- Job: carries a small camera on the output of a tilt servo, inside a sealed dome.
- Datum: the tilt axis, where it crosses the camera's centreline.
- Camera: 28 g, body 23 x 23 x 14 mm, lens barrel 14 mm across. Its front face is to lie 6 mm ahead of the axis. Two M2 threads in that face, on one diagonal, one 9 mm up from the lens and 9 mm toward the servo, the other 9 mm down and 9 mm away from it.
- Servo output: a disc 18 mm across, its face 17 mm to one side of the camera's centreline, with two M2 threads 12 mm apart, in line with the camera's upright edge.
- Motion: 90° at 120° a second.
- Everything must stay within 30 mm of the axis as it turns.
- Dry, but warm in the sun. 120 a year.

Two faces at right angles are all that is needed, one for the lens side of the camera and one for the servo's disc. I print the angle in PA12 powder: the load is only 28 g, and 120 a year don't call for a mould.

Both walls are 3 mm thick and 27 mm tall, 2 mm more than the camera at top and bottom. The camera sits behind the front wall, with its lens through a 14.6 mm hole. Its body then lies round the tilt axis, so the servo has little weight to hold.

The side wall is 18 mm deep, as wide as the disc. Its inner face is 14 mm from the centreline, which leaves 2.5 mm beside the camera. The heads of M2 cap screws are 2 mm high and fit there, so the cradle goes onto the servo first and the camera second.

All four screw holes are 2.4 mm.

The part in build123d (millimetres):

```python
"""Tilt cradle. The tilt axis runs along y at x = 0, z = 22; the lens looks toward -x, and the servo is on the +y side."""

from build123d import *

SERVO_HORN = 4
SERVO_PCD = 12
TILT_Z, TILT_Y, CRADLE_T, CAMERA_SIZE, CAMERA_FACE, CAMERA_PITCH = 22, 21, 3, 23, -6, 18


def shape(corners, plane=Plane.XY):
    """A sketch of corners (u, v) or (u, v, radius)."""
    turn = sum(a[0] * b[1] - a[1] * b[0] for a, b in zip(corners, [*corners[1:], corners[0]]))
    with BuildSketch(plane) as sketch:
        Polygon(*[c[:2] for c in (corners if turn > 0 else corners[::-1])], align=None)
        for u, v, r in (c for c in corners if len(c) > 2 and c[2]):
            fillet(sketch.vertices().sort_by_distance((u, v, 0))[0], r)
    return sketch.sketch


def disc(d, z0, z1, mode=Mode.ADD):
    with Locations((0, 0, (z0 + z1) / 2)):
        Cylinder(d / 2, abs(z1 - z0), mode=mode)


def holes(places, d, z0, z1):
    with Locations(*places):
        disc(d, z0, z1, Mode.SUBTRACT)


def slab(corners, z0, z1, mode=Mode.ADD):
    extrude(shape(corners, Plane.XY.offset(z0)), z1 - z0, dir=(0, 0, 1), mode=mode)


def pair(pitch, way="x"):
    return [(s * pitch / 2, 0) if way == "x" else (0, s * pitch / 2) for s in (-1, 1)]


def facing(origin, way, x_dir=None):
    return Plane(origin, x_dir=x_dir, z_dir=way).location


UP = (0, 0, 1)
DOWN = (0, 0, -1)
FORWARD = (-1, 0, 0)
SIDES = (-1, 1)  # for the camera's screws: down and away from the servo, up and toward it
TILT_SERVO = facing((0, TILT_Y, TILT_Z), (0, -1, 0), DOWN)
CAMERA_FRONT = facing((CAMERA_FACE, 0, TILT_Z), FORWARD, UP)
CAMERA_SCREWS = [(s * CAMERA_PITCH / 2, s * CAMERA_PITCH / 2) for s in SIDES]

cheek, half = TILT_Y - SERVO_HORN, CAMERA_SIZE / 2 + 2
with BuildPart() as cradle:
    slab([(CAMERA_FACE - CRADLE_T, -half), (CAMERA_FACE, -half), (CAMERA_FACE, cheek - CRADLE_T), (9, cheek - CRADLE_T), (9, cheek), (CAMERA_FACE - CRADLE_T, cheek, 2)], TILT_Z - half, TILT_Z + half)
    holes([TILT_SERVO * Pos(p) for p in pair(SERVO_PCD)], 2.4, SERVO_HORN, SERVO_HORN + CRADLE_T)
    holes([CAMERA_FRONT], 14.6, 0, CRADLE_T)
    holes([CAMERA_FRONT * Pos(p) for p in CAMERA_SCREWS], 2.4, 0, CRADLE_T)

result = cradle.part
```
